This eyelid swings over a robot's left eye. Turned over, the same piece serves as the right eye's lower lid on an equal seat. Datum: the lids' axis midway between the eyes; x forward, y outward, z up, in mm.

- Eyeball: radius 12.5, centred at y = 32. The skin's inside is at radius 14.5.
- Open, the edge stands 13° above straight ahead. It swings 18° up and 30° down.
- The skin's opening reaches 34° up; no gap may show above the lid.
- Seat on the swinging arm: a face at x = 1, from z = 3.4 to 10.2 and y = 13.4 to 19.3, under a ledge 1.2 deep. A 2.2 self-tapping screw enters at y = 16.4, z = 7.6.
- The arm's hub is Ø6, up to y = 17.3.
- Torque: 0.13 N·m from the servo, up to 0.32 N·m through its link.
- Skin-coloured; 12 a year.

Only 2 mm lie between eyeball and skin, so the lid is a thin spherical shell: 13.1 mm inside and 14 mm outside. That leaves 0.6 mm to the eye and 0.5 mm to the skin. It is printed in titanium Ti-6Al-4V and painted skin-coloured. A 0.9 mm wall of this shape could also be sintered in nylon, which needs no supports, but would be too weak for the full torque, as the last paragraph shows.

The shell spans from 13° to 70°. With the lid swung down by 30° its upper edge is still at 40°, hidden above the opening's 34°.

Toward the nose the shell runs into a short curved neck of 5.8 mm radius, which is hollowed to 6.8 mm diameter to clear the hub. From it a flat tab, 1.6 mm thick, lies on the arm's seat. Its upper edge meets the ledge, which squares the lid, so one screw in a 2.4 mm hole is enough. When the lid closes on something at full torque, the tab rocks on the seat's upper edge, 10.2 - 7.6 = 2.6 mm from the screw, which then holds up to 320 / 2.6 = 123 N. The screw is 6.5 mm long and has 3 mm of full thread in the nylon arm: 123 / (π × 2.2 × 3) = 6 MPa in shear, which nylon bears. A damaged lid is changed without touching the arm or its axle.

The full torque also sets the lid's material. Held at the middle of its edge, the lid meets 320 / 14 = 23 N. About 11 N of that bends the shell beside the neck, 12 mm away, where it is 6.5 mm wide and 0.9 mm thick: 11 × 12 / (6.5 × 0.9² / 6) = 150 MPa. Sintered nylon breaks at about 48 MPa, a third of that. Printed titanium Ti-6Al-4V yields above 800 MPa, five times as much as the lid needs; its supports are ground off before it is painted.

CAD program (FreeCAD, mm):

```python
"""Left lid. An upper lid's shell, with the tab that is screwed to its arm. Turned over, it is the other eye's lower lid."""

import math
import FreeCAD as App
import Part
from FreeCAD import Vector

X = Vector(1, 0, 0)
Y = Vector(0, 1, 0)
EYE_Y = 32
LID_IN = 13.1
LID_OUT = 14  # so thin a shell is printed in titanium Ti-6Al-4V; nylon would break at the servo's full torque
PRINT_PLAY = 0.4
END_PLAY = 0.15
FORK_LEG = (7, 10)
LOW_HUB_W = 3.1
TOP_HUB_W = 3.9
LOW_HUB = (FORK_LEG[1] + END_PLAY, FORK_LEG[1] + END_PLAY + LOW_HUB_W)
TOP_HUB = (LOW_HUB[1] + END_PLAY, LOW_HUB[1] + END_PLAY + TOP_HUB_W)
HUB_R = 3
STALK_R = 5.8
TOP_LID = (13, 70)
LUG = [(1, 3.4), (1, 10.2), (2.2, 10.2), (2.2, 11.1), (-1.6, 11.1), (-4.6, 10), (-4.6, 5.6), (-2, 3.4)]  # a lid's seat on its arm, under the ledge that squares it
LID_TAB = (1.6, 21)
LID_SCREW = (16.4, 7.6)


def block(xs, ys, zs):
    return Part.makeBox(max(xs) - min(xs), max(ys) - min(ys), max(zs) - min(zs),
                        Vector(min(xs), min(ys), min(zs)))


def boss(at, way, d, length):
    return Part.makeCylinder(d / 2, length, Vector(*at), way)


def polar(radius, angle):
    return radius * math.cos(math.radians(angle)), radius * math.sin(math.radians(angle))


def wedge(start, end):
    return [(0, 0), polar(30, start), polar(30, (start + end) / 2), polar(30, end)]


(seat, low), (_, high) = LUG[:2]
centre = Vector(0, EYE_Y, 0)

lid = Part.makeSphere(LID_OUT, centre, Y)
lid = lid.fuse(boss((0, TOP_HUB[0], 0), Y, 2 * STALK_R, EYE_Y - 8 - TOP_HUB[0]))

outline = [Vector(x, 0, z) for x, z in wedge(*TOP_LID)]
sector = Part.Face(Part.makePolygon(outline + outline[:1])).extrude(Y * (EYE_Y + 12.5))
lid = lid.common(sector)

lid = lid.fuse(block((seat, seat + LID_TAB[0]), (TOP_HUB[0], LID_TAB[1]), (low, high))).removeSplitter()
lid = lid.cut(Part.makeSphere(LID_IN, centre, Y))
lid = lid.cut(boss((0, 0, 0), Y, 2 * (HUB_R + PRINT_PLAY), EYE_Y))
lid = lid.cut(boss((seat, *LID_SCREW), X, 2.4, LID_TAB[0]))

result = lid.removeSplitter()
Part.show(result)
```
